Two parallel beams, 200 mm apart, form the overhead track on which a gait trainer's patient hoist rolls; ten are needed a year. Each hangs under two cross beams by one upright M10 bolt apiece, the front bolt being the datum and the rear one at 2,355 mm, and a 30 × 5 mm steel strip 80 mm below the cross beams carries the rail, whose M5 screws come up every 120 mm from 370 to 1,810 mm. The trolley puts up to 910 N on one beam anywhere from 490 to 1,690 mm, a canopy skin stands 40 mm outboard of the beam's centreline, and a plate closes the rear end at 2,405 mm.

Cross beams and rail strip fix the depth at 80 mm. A 50 × 80 × 2 mm steel tube on edge uses it well, and leaves 15 mm to the canopy skin.

With the trolley at midspan the moment is 910 × 2,355 / 4 = 536 N·m. Counting the screw holes in the lower wall, the stress is about 50 MPa and the sag under 3 mm, so the trolley runs nearly level.

A tight M10 bolt would squash 2 mm walls. The two bolt holes are therefore 20 mm wide, for thick sleeves welded in to take the clamping.

The lower wall is also too thin for the rail's threads alone. The strip is welded on first, and strip and wall are then drilled and tapped together, which lines up all 13 threads and keeps the welding from distorting them. The tube is sawn to 2,455 mm, 50 mm past each bolt.

The model, in build123d:

```python
"""Track beam. The front bolt, from which the brief measures, stands at y = -730, and y runs to the rear; z = 0 is the tube's mid-height, with the cross beams above."""

import math
from build123d import *

X, Y, Z = Vector(1, 0, 0), Vector(0, 1, 0), Vector(0, 0, 1)
CUT = Mode.SUBTRACT
RAIL_PITCH = 60
PORTALS = {  # the gantry's two ends; this part uses only y, the line of each cross beam and its bolt
    "rear": dict(x=(820, 1200), y=1625, depth=430, post=905, brackets=(300, 730, 880)),
    "front": dict(x=(1020, 1200), y=-730, depth=480, post=1110, brackets=(300, 1080)),
}
TRACK_BEAM, TRACK_BEAM_Y = (50, 80, 2), (PORTALS["front"]["y"] - 50, PORTALS["rear"]["y"] + 50)
TOP_RAIL_L, TOP_RAIL_Y = 1480, 360
CRUSH_TUBE = (20, 4)  # diameter and wall


def span(size, middle=0):
    return middle - size / 2, middle + size / 2


def facing(point, z, x=None):
    """A place at point with its z axis along z."""
    z = Vector(z)
    x = Vector(x) if x is not None else Y if abs(z.X) > 0.9 else X
    return Location(Plane(point, x_dir=x - z * (x.dot(z) / z.dot(z)), z_dir=z))


def outline(points):
    """Sketch: a polygon through (u, v) or (u, v, corner radius)."""
    ends, edges = [], []
    for k, p in enumerate(points):
        here = Vector(p[:2])
        if len(p) < 3 or not p[2]:
            ends.append((here, None, here))
            continue
        a, b = ((Vector(q[:2]) - here).normalized() for q in (points[k - 1], points[(k + 1) % len(points)]))
        half = math.acos(a.dot(b)) / 2
        reach = p[2] / math.tan(half)
        ends.append((here + a * reach, here + (a + b).normalized() * (p[2] / math.sin(half) - p[2]), here + b * reach))
    for (start, middle, end), (after, _, _) in zip(ends, ends[1:] + ends[:1]):
        if middle is not None:
            edges.append(Edge.make_three_point_arc(start, middle, end))
        if (after - end).length > 1e-6:
            edges.append(Edge.make_line(end, after))
    return Face(Wire(edges))


def oblong(us, vs, r=0):
    """Sketch: a rectangle between two pairs of limits."""
    return outline([(us[0], vs[0], r), (us[1], vs[0], r), (us[1], vs[1], r), (us[0], vs[1], r)])


def pad(sketch, axis, limits, mode=Mode.ADD):
    """Extrudes a sketch between two limits along x (sketch in y, z), y (in x, z) or z (in x, y)."""
    plane, way = {"x": (Plane.YZ, X), "y": (Plane.XZ, Y), "z": (Plane.XY, Z)}[axis]
    low, high = sorted(limits)
    extrude(sketch.moved(Location(way * low) * plane.location), amount=high - low, dir=way, mode=mode)


def steel_tube(w, h, wall, axis, limits):
    """Cold-formed hollow section, EN 10219."""
    pad(oblong(span(w), span(h), 2 * wall), axis, limits)
    pad(oblong(span(w - 2 * wall), span(h - 2 * wall), wall), axis, limits, CUT)


def rounds(points, way, d, length, mode=Mode.ADD):
    with Locations(*[facing(p, way) for p in points]):
        Cylinder(d / 2, length, align=(Align.CENTER, Align.CENTER, Align.MIN), mode=mode)


def holes(points, way, d, depth):
    rounds(points, way, d, depth, CUT)


def rail_holes(length):
    count = int((length - 14) // RAIL_PITCH) + 1
    return [(k - (count - 1) / 2) * RAIL_PITCH for k in range(count)]


def rail_screws(length):
    """Long, lightly loaded rails are screwed at every second hole."""
    return rail_holes(length)[::2 if length > 500 else 1]


h = TRACK_BEAM[1]
with BuildPart() as beam:
    steel_tube(*TRACK_BEAM, "y", TRACK_BEAM_Y)
    holes([(0, p["y"], -h / 2) for p in PORTALS.values()], Z, CRUSH_TUBE[0], h)
    holes([(0, TOP_RAIL_Y + y, 0) for y in rail_screws(TOP_RAIL_L)], -Z, 5, h)

result = beam.part
```
